Steam and splashes must stay out of the robot's joints where a plastic cap closes the rear of each large housing. Design the seal between them.

The housing's rim is a cylinder 117.2 mm outside and 107 mm inside, cut by a plane that is tilted 15° from square. The cap's edge is 3.9 mm wide and follows the same plane. Three screws with shoulders stop the cap 1.4 mm above the rim, measured square to it. The cap is thin, so the seal must push softly. It is opened for service now and then, and the seal should stay on the housing. It can be about 60 °C inside. The target is IP54. Quantity: 300 a year.

A soft flat ring does this. A moulded cord would need a groove in the rim and would push harder on a thin cap. Closed-cell EPDM foam takes the warmth and soaks up no water, and its adhesive back keeps it on the housing.

The sheet is 2 mm thick. The screws stop the cap at 1.4, so the foam is squeezed by 0.6 / 2 = 30%, whatever the fitter's hand does.

A cylinder cut at 15° shows an oval, so a round ring would hang over the edge. This one is 117.2 mm across and 117.2 / cos 15° = 121.3 long. Inside it follows the 107 mm bore in the same way. It covers the whole 5.1 mm land, which gives the adhesive its full width and the cap's edge a broad seat. Four arcs draw each oval closely enough for a simple cutting die.

The part in CadQuery (millimetres):

```python
"""Large gasket."""

import math
import cadquery as cq

RIM_SLANT = 15
BEAD = 0.6
GASKET_T = 2

barrel = 116
wall = 4.5


def slanted_circle(r):
    """Four arcs that follow a cylinder's cut by the slanted rim."""
    long_r = r / math.cos(math.radians(RIM_SLANT))
    shift = (long_r - r) / (2 - math.sqrt(2))
    x = (r + shift) / math.sqrt(2)
    y = x - shift
    return (
        cq.Workplane("XY")
        .moveTo(x, -y)
        .threePointArc((long_r, 0), (x, y))
        .threePointArc((0, r), (-x, y))
        .threePointArc((-long_r, 0), (-x, -y))
        .threePointArc((0, -r), (x, -y))
        .close()
    )


result = (
    slanted_circle(barrel / 2 + BEAD)
    .extrude(GASKET_T)
    .cut(slanted_circle(barrel / 2 - wall).extrude(GASKET_T))
)
```
